Origin at the pendulum's pivot; x along its pin, y backward, z up; sizes in mm.
- This holder hangs a stainless sheet steel pendulum over a bowl of loose parts. The parts push it forward; when they run low it hangs down, and a sensor notices.
- Pendulum: 24 wide, its blade 95 long, with an eye of 3.6 outside radius. Upright, its blade lies between y = 2.1 and 3.6, and its centre of mass at y = 1.85, z = -50. The pendulum must stop there, and again after swinging 45° forward.
- Pivot and front stop are two loose pins of 4 diameter, with 36.4 between head and clip.
- Sensor: inductive, M12 × 1, 4 range, from behind at z = -20. The blade must not strike it.
- Above is a bracket with its underside at z = 13, and two M4 screws at x = ±12, y = 9.5.
- Light load from the parts; no oil may drip into the bowl.
- Build rate: 100 a year.

Acetal suits both jobs here: steel pins turn in it without oil, and an inductive sensor doesn't see it. In a metal block, a sensor set back from the surface could respond to the block itself.

The block is 36 × 30 × 45 mm, milled from solid. A gap 24.6 mm wide, open to the front and below, gives the pendulum 0.3 mm at each side. Its back wall is at y = 3.6 mm, just where the upright blade lies, so the wall is the rear stop.

The front stop is the second pin, 14 mm from the pivot on the 45° line. Both pins' holes run through both cheeks and are reamed in line.

The sensor's thread goes through the 11.4 mm back. That lets the sensor's face sit behind the wall, safe from the blade. It must not sit far behind: on stainless steel the 4 mm range shrinks to about 2.8 mm, and the free pendulum hangs 2° forward, with its centre of mass under the pivot, so at the sensor the blade is 0.7 mm off the wall. From 1.5 mm behind the wall the sensor would have to reach 2.2 mm, with little to spare. Set its face 0.5 mm behind the wall, and it has to reach only 1.2 mm.

The roof over the gap is only 5 mm thick, but the two M4 screws lie over the back, where their threads get 11 mm.

CAD program (OpenSCAD, mm):

```openscad
// Level fork. About the pendulum's pivot.

$fn = 96;

eps = 0.01;

PITCH = 0.7;      // M4
TAP_DRILL = 3.3;  // M4
RUN_ON = 3;       // pitches by which a blind core hole is deeper than its thread
SENSOR_THREAD = 12;
LEVEL_Z = 1026;
LEVEL_SWING = 45;
BRACKET_T = 3;
BRACKET_TOP = 1042;
FORK_W = 36;
FORK_D = 30;
FORK_H = 45;
FORK_SCREWS = [[-12, 9.5], [12, 9.5]];
PENDULUM_W = 24;
PENDULUM_T = 1.5;
PENDULUM_EYE = 2.1;
STOP_PIN_R = 14;
PIN_SEAT = 4;
LEVEL_SENSOR_DROP = 20;

PENDULUM_BACK = PENDULUM_EYE + PENDULUM_T;
top = BRACKET_TOP - BRACKET_T - LEVEL_Z;

// A hole that runs down from the origin.
module hole(diameter, depth) {
    translate([0, 0, -depth])
        cylinder(d = diameter, h = depth + eps);
}

// Blind tapped hole: the thread, and the core hole beyond it.
module tapped(size, depth) {
    hole(size, depth);
    hole(TAP_DRILL, depth + RUN_ON * PITCH);
}

// Seat of a pin, across both cheeks.
module pin_seat() {
    translate([FORK_W / 2, 0, 0])
        rotate([0, 90, 0])
            hole(PIN_SEAT, FORK_W + eps);
}

// Its floor is the pendulum's rear stop.
module fork_gap() {
    r = 4.2;
    translate([0, PENDULUM_BACK, 0])
        rotate([90, 0, 0])
            linear_extrude(FORK_D)
                translate([0, 8 - FORK_H / 2])
                    offset(r = r)
                        square([PENDULUM_W + 0.6 - 2 * r, FORK_H - 2 * r], center = true);
}

difference() {
    translate([-FORK_W / 2, -FORK_D / 2, top - FORK_H])
        cube([FORK_W, FORK_D, FORK_H]);

    fork_gap();

    // pivot and stop pin
    pin_seat();
    rotate([-LEVEL_SWING, 0, 0])
        translate([0, PENDULUM_EYE - 2, -STOP_PIN_R])
            pin_seat();

    for (p = FORK_SCREWS)
        translate([p[0], p[1], top])
            tapped(4, 11);

    // level sensor
    translate([0, FORK_D / 2, -LEVEL_SENSOR_DROP])
        rotate([-90, 0, 0])
            hole(SENSOR_THREAD, FORK_D / 2);
}
```
